A drone's arm folds by hand about this pin, through 115 degrees, several times a day. It stands upright.

Measured from mid-height, the fixed fork's outer faces are at ±22.5 mm and its inner faces at ±13.1, with 8 mm holes. Between them turns the arm's knuckle, in two PTFE-lined bushes with an 8.03 mm bore, which bear on the pin from 3.5 to 13 mm above and below mid-height. When the arm is latched open, the knuckle pulls on the pin with 2.8 kN, square to its axis.

The pin must not work its way out in flight, yet the arm must come off for repair without harming pin or fork. Pesticide mist reaches it, and it gets no grease. 900 a year.

Both faces of the knuckle cut the pin, so 2.8 kN gives 2,800/(2 x 50 mm²) = 28 MPa of shear. That is low; bending decides. With the forces spread evenly, each bush pushes with 1.4 kN at 8.25 mm from mid-height and the fork holds at 17.8, so the pin bears 1,400 x 9.55 = 13,370 N mm. Its section modulus is 49.7 mm³, which makes 269 MPa. Annealed 303 stainless would turn more easily, but yields at about 240. I choose 17-4 PH stainless, bought as bar already aged to H1150, which yields at about 725 MPa. Carbide tools turn it as it comes and, once passivated, it stands the mist without grease.

The shank is 7.97 mm across. It slips through the 8 mm fork holes by hand and has 0.06 mm of play in the bushes. A 12 mm head, 1.8 mm thick, rests on the top of the fork. Below the fork a groove 6 mm in diameter and 0.8 mm wide takes an E-clip, so the pin lifts out once the clip is off. From head to groove is 45.1 mm over a 45 mm fork, which leaves 0.1 mm for the clip to go on.

A 0.5 mm chamfer at the tip leads it past the bush linings. Head, shank and groove are all round, so it needs only the lathe.

The model, in CadQuery:

```python
"""Hinge pin."""

import cadquery as cq

SLEEVE_R = 22.5
HINGE_PIN_D = 8


def headed_pin(d, head_d, half_grip, groove_d, groove_w):
    """A pin with a head above its grip and the groove of an E-clip below."""
    r, under = d / 2 - 0.015, -half_grip - 0.1
    return [(0, under - 2.6), (r - 0.5, under - 2.6), (r, under - 2.1), (r, under - groove_w), (groove_d / 2, under - groove_w), (groove_d / 2, under), (r, under),
            (r, half_grip), (head_d / 2, half_grip), (head_d / 2, half_grip + 1.3), (head_d / 2 - 0.5, half_grip + 1.8), (0, half_grip + 1.8)]


HINGE_PIN_TURNED = headed_pin(HINGE_PIN_D, 12, SLEEVE_R, 6, 0.8)

result = (
    cq.Workplane("XZ")
    .polyline(HINGE_PIN_TURNED)
    .close()
    .revolve(360, (0, 0, 0), (0, 1, 0))
)
```
